A benchtop oven stands on a folded steel base, 484 x 432 mm and open underneath, with mains wiring inside. This part closes it. From the base's centre, inward lips offer pilot holes for 3.5 mm tapping screws at x 0 and ±190, y ±204, and at x ±230, y 0. Two 40 mm wide steel channels are to be welded on top along y ±160; they carry M6 nuts in 8.7 mm holes at x ±186 for rubber feet underneath, and lead the feet's load into the base's end walls. The laden oven weighs 100 kg, and on an uneven bench two diagonal feet can bear nearly all of it, 490 N each. Cooling air enters elsewhere. Service staff take the part off by hand. We need 600 a year.

The channels span the base and carry the bending, so this part only has to close the compartment and pass each foot's 490 N straight up into them. A flat sheet of 1.21 mm DC01 does that. It is laser-cut to 483.6 x 426 mm, just inside the base's outline, with no vents, so nothing can drop out of the mains compartment.

Eight 4.5 mm holes clear the tapping screws. The four holes at the feet are 8.7 mm, wider than an M6 screw needs, because they match the channels' nut holes: one set of jig pins then lines up both pieces for spot welding.

Hands meet the outer edge at every service, so it is brushed to a 0.3 mm break on both sides. The screw holes stay square. Powder coating comes after the channels are welded on, so that it covers the welds too. As the coat insulates, a serrated washer goes under each tapping screw's head: its teeth cut through to the steel, and so earth this part to the base.

CAD program (OpenSCAD, mm):

```openscad
// Bottom plate.

$fn = 96;

SIDES = [-1, 1];
SHEET = 1.21;
CORNER_GAP = 0.2;
EDGE_BREAK = 0.3;  // brushed onto the cut edges that a hand meets, on panels too large to tumble
CLINCH_6_HOLE = 8.7;
TAPPING_CLEAR = 4.5;
FOOT_INSET = 56;
BASE_L = 484;
BASE_W = 432;
BOTTOM_INSET = 3;
BOTTOM_SCREW_INSET = 12;
BOTTOM_SCREW_SPAN = 380;
CORNER_R = 4;
eps = 0.01;

function corners(wide, high) = [for (a = SIDES, b = SIDES) [a * wide / 2, b * high / 2]];

BOTTOM_SCREWS = concat(
    [for (k = [-1, 0, 1], s = SIDES) [k * BOTTOM_SCREW_SPAN / 2, s * (BASE_W / 2 - BOTTOM_SCREW_INSET)]],
    [for (s = SIDES) [s * (BASE_L / 2 - BOTTOM_SCREW_INSET), 0]]
);
FEET = corners(BASE_L - 2 * FOOT_INSET, BASE_W - 2 * FOOT_INSET);

// A rounded sheet with its outer edges broken on both sides.
// Only the outer edges are broken; the holes keep theirs square.
module sheet(wide, high, r, t) {
    hull()
        for (p = corners(wide - 2 * r, high - 2 * r))
            translate(p) {
                cylinder(r = r - EDGE_BREAK, h = t);
                translate([0, 0, EDGE_BREAK])
                    cylinder(r = r, h = t - 2 * EDGE_BREAK);
            }
}

module holes(places, d) {
    for (p = places)
        translate([p[0], p[1], -eps])
            cylinder(d = d, h = SHEET + 2 * eps);
}

difference() {
    sheet(BASE_L - 2 * CORNER_GAP, BASE_W - 2 * BOTTOM_INSET, CORNER_R, SHEET);
    holes(BOTTOM_SCREWS, TAPPING_CLEAR);
    holes(FEET, CLINCH_6_HOLE);  // as wide as the rails', for the pins of the welding jig
}
```
